- We need 3,000 gaskets a year for the head of a small vacuum pump. Each seals a cover to an end plate, and seals the inlet chamber from the exhaust chamber beside it.
- Both metal faces are left as cast and measure 104 x 115 mm: x = ±52, y = -60 to 55 from the shaft axis.
- The chambers lie at x = 2 to 48 and -2 to -48, y = ±31. Each is filled by a filter felt. Between them the metal widens to x = ±7.5 round a middle screw.
- Heads of M5 screws, 8.5 mm across and 5 high, stand on the end plate at (±28, ±40). The cover has pockets over them: x = ±36, y = 35 to 51 and -56 to -35.
- Round stops on the cover, 8 mm across, hold the faces 1.6 mm apart at (0, 0), (±44, 43) and (±44, -46).
- Up to 0.5 bar between chambers; damp air with traces of soap, head estimated at 80 °C.
- Depots lift it off to change felts.

One flat piece has to seal two chambers from each other and from outside, and go back on after a felt change. I die-cut it from NBR sheet of about 50 Shore A, soft enough to follow faces that aren't machined.

The stops leave 1.6 mm, so a 2 mm sheet is squeezed by 20% however hard the screws are tightened. The web between the chambers is 4 mm wide. Half a bar pushes it sideways with 0.05 N/mm² x 1.6 mm = 0.08 N per mm of length. The squeeze presses it with roughly 2.5 N/mm² x 0.2 x 4 mm = 2 N per mm, so friction holds it.

Two large openings clear the M5 heads. They match the cover's pockets, where nothing would press the rubber.

The five 8 mm holes fit over the stops and locate the gasket. At least 3.5 mm of rubber remains between any two edges, so it can be handled as one piece.

CAD program (build123d, mm):

```python
"""Head gasket."""

from build123d import *

BLOCK_W = 104
BLOCK_TOP = 55
BLOCK_R = 5
HEAD_LOW = -60
HEAD_R = 8
BODY_W = 72
PORT_X = 41
PASSAGE_Y = 24
PASSAGE_D = 7
GASKET_T = 2
STOP_D = 8
COVER_SCREWS = [(0, 0), *[(x, y) for x in (-44, 44) for y in (-46, 43)]]
LAND = 4
CHAMBER_Y = 31
CUT = Mode.SUBTRACT


def rounded(corners):
    """A face through corners (x, y, radius), counter-clockwise."""
    with BuildSketch() as s:
        Polygon(*[c[:2] for c in corners], align=None)
        for x, y, r in corners:
            fillet(s.vertices().sort_by_distance((x, y, 0))[0], r)
    return s.sketch


def head_outline():
    half = [(BLOCK_W / 2, HEAD_LOW, HEAD_R), (BLOCK_W / 2, BLOCK_TOP, BLOCK_R)]
    return rounded(half + [(-x, y, r) for x, y, r in reversed(half)])


def chamber(inset=0, under=False):
    """The exhaust chamber."""
    near, far, y, boss = LAND / 2 + inset, BLOCK_W / 2 - LAND - inset, CHAMBER_Y - inset, 7.5 + inset
    u, v = PORT_X - PASSAGE_D, PASSAGE_Y - PASSAGE_D
    corner = [(far, v, 3), (u, v, 6), (u, y, 3)] if under else [(far, y, 3)]
    return rounded([(near, -y, 3), (far, -y, 3), *corner, (near, y, 3), (near, boss + 3, 3), (boss, boss - 4, 5), (boss, 4 - boss, 5), (near, -boss - 3, 3)])


def screw_rooms(width):
    """Above and below the chambers, where the head screws lie."""
    spans = ((CHAMBER_Y + LAND, BLOCK_TOP - LAND), (HEAD_LOW + LAND, -CHAMBER_Y - LAND))
    return [rounded([(-width / 2, low, 3), (width / 2, low, 3), (width / 2, high, 3), (-width / 2, high, 3)]) for low, high in spans]


def cover_rooms():
    return [chamber(), chamber().mirror(Plane.YZ), *screw_rooms(BODY_W)]


with BuildPart() as p:
    with BuildSketch():
        add(head_outline())
        add(cover_rooms(), mode=CUT)
        with Locations(*COVER_SCREWS):
            Circle(STOP_D / 2, mode=CUT)
    extrude(amount=GASKET_T)

result = p.part
```
